Hair winds up on the side brushes of a robot vacuum and creeps along the shaft into the gearbox. Something must bar its way at each of the two brushes.

- The shaft is 7 mm across and turns at 150 rpm. It comes down through the gearbox's nose, which is 10 mm across, fills a 10.2 mm hole in the robot's underside and ends level with its flat. The flat stops 4 mm outboard of the shaft's axis; from there the underside slopes up at 39 degrees.
- The brush's hub sits 1.2 mm below that underside and turns with the shaft. Its middle is a boss about 10 mm across, cut through on two sides by 4.2 mm slots for its snap fingers.
- Drag must be negligible beside the drive's 0.03 N m.
- Dust, grit and some damp; no lubricant.
- The owner pulls the brush off now and then, so the part should be cheap and easy to replace.
- 100,000 a year.

A lip seal would cost more than this gap deserves and would drag. A plain felt ring that fills the space stops hair and dust, and runs dry.

A ring 1 mm thick would leave 0.2 mm of the 1.2 mm gap open, and a hair of under 0.1 mm could slip through. So the ring is 1.5 mm thick, in soft felt, with a bore of 6.8 mm. The hub squeezes it by up to 0.3 mm, which takes some 0.03 N/mm2; the hub's snap has 0.15 mm of play, and with that taken up the felt is still squeezed by 0.15 mm. On the 39 mm2 of the nose's end, with a friction of 0.3 at a radius of 4.3 mm, the drag is 39 x 0.03 x 0.3 x 4.3 = 1.5 N mm, or 0.0015 N m, a twentieth of the drive's torque.

The 14 mm outside covers the nose's 10 mm end with 2 mm to spare all round. Outboard, where the underside slopes away, the 0.1 mm slit between nose and hole stays uncovered, but it ends blind at the gearbox's seat and does not lead to the shaft. A 7.4 mm bore would leave 0.2 mm a side round the 7 mm shaft, and a hair could reach this slit through the slots in the hub's boss. At 6.8 mm the soft felt hugs the shaft and turns with it, so that it rubs only on the nose, and it still slips on by hand.

At 150 rpm the rim moves at only 2 x 3.14 x 7 x 2.5 = 110 mm/s, which felt bears for long. Both edges are plain circles, so one stroke of a die cuts the ring from sheet, and either face can go up.

The model, in CadQuery:

```python
"""Felt washer."""

import cadquery as cq

thickness = 1.5  # before the hub squeezes it into its 1.2 mm gap

result = (
    cq.Workplane("XY")
    .circle(14 / 2)
    .circle(6.8 / 2)  # hugs the 7 mm shaft
    .extrude(thickness)
)
```
